Four deep screw holes in a clamping block would fill with chips. Each needs a closure that a fitter pushes in by thumb and takes out with a common screw; 2,000 a year.

Datum: the top of the screw's head, on the hole's axis. From there the hole is 14 mm across for 9 mm, widens to 15 mm by 10 mm, and stays so up to the surface. The surface isn't level: it is the block's side, which leans 30 degrees from the vertical and crosses the axis at 24.8 mm. The closure should leave no pocket there for chips. Coolant splashes it; it carries no load.

With no load to carry, the plug is aluminium 6061-T6, turned from bar. Its top is then milled to the 30 degree lean, so it finishes flush with the block's side, and the plug is anodised black.

The lower 10 mm is 13.9 mm across and holds a 1.5 mm O-ring; above, the plug is 14.9 mm. The ring passes the 15 mm hole with its slanted mouth free and only grips in the 14 mm seat, so the edge doesn't cut it.

Trapped air would lift a plug that is held by friction alone. A 2 mm vent therefore runs up from the bottom and meets the M4 thread in the slanted face. Any M4 screw in that thread pulls the plug out.

The model, in build123d:

```python
"""Screw plug. As it sits on the -Y side; its slant is flush with the body."""

from math import cos, radians, sin, tan
from build123d import *

SIZE = 140
HALF = SIZE / 2
UPRIGHT, LEAN = 26.3, 30
LEAD_IN = 0.4
GLAND_DEPTH = 1.2
GLAND_W = 2
BOLT = 55
BOLT_SEAT_Z = 19.5
BOLT_HEAD_H = 8
CAP_BORE, CAP_PLAY = 15, 0.1
CAP_SEAT_D, CAP_SEAT_L, CAP_GLAND_Z = 14, 10, 3  # the plug's ring passes the slanted mouth free, and grips in this seat
CAP_VENT = (2, 21.5)  # the plug only keeps chips out, and trapped air would lift it
CAP_Z = BOLT_SEAT_Z + BOLT_HEAD_H
CAP_THREAD, CAP_PULL = (4, 4.5, 3.3, 5.8), (0, -2)  # to pull the plug by, a little down its slant


def facing(origin, normal):
    return Plane(origin, x_dir=(0, 1, 0) if normal[0] else (1, 0, 0), z_dir=normal).location


CAP_H = UPRIGHT + (HALF - BOLT + CAP_BORE / 2) / tan(radians(LEAN)) - CAP_Z
CAP_FACE = facing((0, 0, UPRIGHT + (HALF - BOLT) / tan(radians(LEAN)) - CAP_Z), (0, -cos(radians(LEAN)), sin(radians(LEAN))))


def lathe_profile(*points):
    """Half section through the Z axis, from (radius, z) points; a third number rounds that corner."""
    with BuildSketch(Plane.XZ) as profile:
        Polygon(*[p[:2] for p in points], align=None)
        for r, z, radius in (p for p in points if len(p) == 3):
            fillet(profile.vertices().sort_by_distance((r, z))[0], radius)
    return profile.sketch


def drilling(*sizes, mouth=0.0, mouth_angle=90, point=140):
    """What a stepped hole takes away below z = 0: diameter, depth, diameter, depth, ..."""
    steps = list(zip(sizes[::2], sizes[1::2]))
    top = -mouth / tan(radians(mouth_angle / 2))
    points = [(0, 0), (sizes[0] / 2 + mouth, 0)] if mouth else [(0, 0)]
    for d, depth in steps:
        points += [(d / 2, top), (d / 2, -depth)]
        top = -depth
    with BuildPart() as hole:
        revolve(lathe_profile(*points, (0, top - sizes[-2] / 2 * tan(radians(90 - point / 2)))), Axis.Z)
    return hole.part


def drill(places, *sizes, **form):
    cutter = drilling(*sizes, **form)
    with Locations(*places):
        add(cutter, mode=Mode.SUBTRACT)


def from_below(points, z=0):
    return [facing((x, y, z), (0, 0, -1)) for x, y in points]


r, spigot, gland = (CAP_BORE - CAP_PLAY) / 2, (CAP_SEAT_D - CAP_PLAY) / 2, CAP_SEAT_D / 2 - GLAND_DEPTH
with BuildPart() as plug:
    revolve(lathe_profile(
        (0, 0), (spigot - LEAD_IN, 0), (spigot, LEAD_IN), (spigot, CAP_GLAND_Z), (gland, CAP_GLAND_Z), (gland, CAP_GLAND_Z + GLAND_W),
        (spigot, CAP_GLAND_Z + GLAND_W), (spigot, CAP_SEAT_L), (r, CAP_SEAT_L + r - spigot), (r, CAP_H), (0, CAP_H)), Axis.Z)
    split(bisect_by=Plane(CAP_FACE), keep=Keep.BOTTOM)
    drill([CAP_FACE * Pos(CAP_PULL)], *CAP_THREAD, mouth=LEAD_IN)
    drill(from_below([(0, 0)]), *CAP_VENT)

result = plug.part
```
